- Cross beam low in a cabinet's cable bay. A front and a rear one together carry three metering transformers of 16 kg.
- Datum: the cabinet's middle, and the underside of the two transformer rails that lie across the bearer.
- These rails are 50 wide, centred 150 left and 110 right. With their own 3 kg the load is 500 N, or 125 N where each rail crosses a bearer.
- Left end: an upright's inner face is 353.5 to the left. The upright stands beside the bearer, 25 from its centre line, and is 43 deep.
- Right end: a side rail's face, 357.5 to the right. It is flat for 42 of its height, centred 20 below the datum.
- Front one only: a heater with a 46 wide base, 4.8 tapping screws 165 and 305 to the right; a wiring loom tied 270 to the left.
- Yearly need 1,200, for damp rooms up to 40 °C.

This is a lightly loaded beam that needs a flat top, so I fold a channel from 2 mm DC01 and lay it with the web upward. The web, 50 wide, carries the transformer rails and the heater.

The worst bending is under the right-hand rail: 117 N x 247.5 mm = 29 N·m. With a section modulus of about 1,580 mm³ that is 18 MPa.

The flanges hang 40 down. The right end therefore sits on the side rail's 42 mm flat and can be welded all round. The left end cannot butt on the upright, which stands beside it. Instead the bearer runs 34 mm past the upright's inner face and is welded along its side. That makes it 745 long.

Two 3.8 pilot holes take the heater's screws, and a pair of 5 mm holes, 16 apart, takes the loom's tie. The rear bearer has them too, so that one part does for both places. It is coated with the frame.

The model, in FreeCAD:

```python
"""Bearer. Butts on the right side rail and laps an upright.

Drawn upside down: the web's top face is z = 0 and the flanges rise from it.
X runs to the right from the bearer's own middle, 15 left of the cabinet's.
"""

import FreeCAD as App
import Part
from FreeCAD import Vector


def grid(xs, ys, centre=(0, 0)):
    return [Vector(centre[0] + x, centre[1] + y, 0) for x in xs for y in ys]


def pair(apart):
    return -apart / 2, apart / 2


SKIN = 1.5
STEEL = 2
TAPPING_PILOT = 3.8
WIDTH = 800
SIDE = WIDTH / 2 - SKIN
POST_W = 45
INNER = SIDE - POST_W
RAIL_X = INNER + 2 * STEEL
RAIL_H = 50
RAIL_FLANGE = 40
BEARER_LAP = 30
HEATER_X = 235
HEATER_SCREWS = pair(140)
TIE_HOLE = 5
TIE_EDGE = 8
BEARER_TIE_X = -270


def drills(d, centres):
    """Cylinders that pass through the web."""
    return [Part.makeCylinder(d / 2, 3 * STEEL, centre - Vector(0, 0, STEEL)) for centre in centres]


def rounded_box(length, width, height, z, radius):
    """A box along X, standing on z, with its two long bottom edges rounded."""
    box = Part.makeBox(length, width, height, Vector(-length / 2, -width / 2, z))
    edges = [e for e in box.Edges if abs(e.CenterOfMass.x) < 1e-6 and abs(e.CenterOfMass.z - z) < 1e-6]
    return box.makeFillet(radius, edges)


def channel(length, web, flange=RAIL_FLANGE, t=STEEL):
    """Along X, with its web on z = 0."""
    outside = rounded_box(length, web, flange, 0, 2 * t)
    inside = rounded_box(length + 2 * t, web - 2 * t, flange, t, t)
    return outside.cut(inside)


holes = drills(TAPPING_PILOT, grid(HEATER_SCREWS, (0,), (HEATER_X + BEARER_LAP / 2, 0)))
holes += drills(TIE_HOLE, grid((BEARER_TIE_X + BEARER_LAP / 2,), pair(2 * TIE_EDGE)))

result = channel(2 * RAIL_X + BEARER_LAP, RAIL_H).cut(holes)
Part.show(result)
```
